- Meters air into and out of a small gripper so that its fingers don't slam. The same air path serves both strokes.
- The chamber behind it holds about 0.8 cm³ when open. Each stroke should take less than 0.1 s at 0.6 MPa.
- It sits in an aluminium air port. Datum: the flat floor of a 4.2 mm drilled hole.
- Below the datum is a 3.0 mm seat, 3.5 mm deep, leading to a 2.6 mm passage.
- A hose fitting ends 4.7 mm above the datum.
- Filtered air, 0.3 to 0.7 MPa, flowing both ways. It must not work loose.
- 1,000 a year.

The bare 2.6 mm passage has 27 times the area of a 0.5 mm hole and would hardly slow the fingers. At 0.6 MPa a 0.5 mm hole passes roughly 0.2 litres of free air a second. The chamber needs about 5 cm³ of free air, so it fills in some hundredths of a second, inside the 0.1 s.

The plug is 3.03 mm across and 2.5 mm long. Its 0.03 mm of interference holds it against flow from either side without thread or glue. A 0.3 mm chamfer starts it in the seat. The flange, 3.8 mm across and 1 mm thick, drops through the 4.2 mm hole and stops the plug on the floor, well below the hose fitting.

Brass suits the small drill, and the whole piece comes off the bar in one chucking.

CAD program (FreeCAD, mm):

```python
"""Restrictor. Flanged plug that meters the air. Origin: under the flange."""

import FreeCAD as App
import Part
from FreeCAD import Vector

orifice_d, flange_d, flange_t, plug_d, plug_l, plug_chamfer = 0.5, 3.8, 1, 3.03, 2.5, 0.3

plug = Part.makeCylinder(plug_d / 2, plug_l - plug_chamfer, Vector(0, 0, plug_chamfer - plug_l))
tip = Part.makeCone(plug_d / 2 - plug_chamfer, plug_d / 2, plug_chamfer, Vector(0, 0, -plug_l))
flange = Part.makeCylinder(flange_d / 2, flange_t)
orifice = Part.makeCylinder(orifice_d / 2, plug_l + flange_t + 2, Vector(0, 0, -plug_l - 1))

restrictor = plug.multiFuse([tip, flange]).removeSplitter().cut(orifice)

result = restrictor
Part.show(result)
```
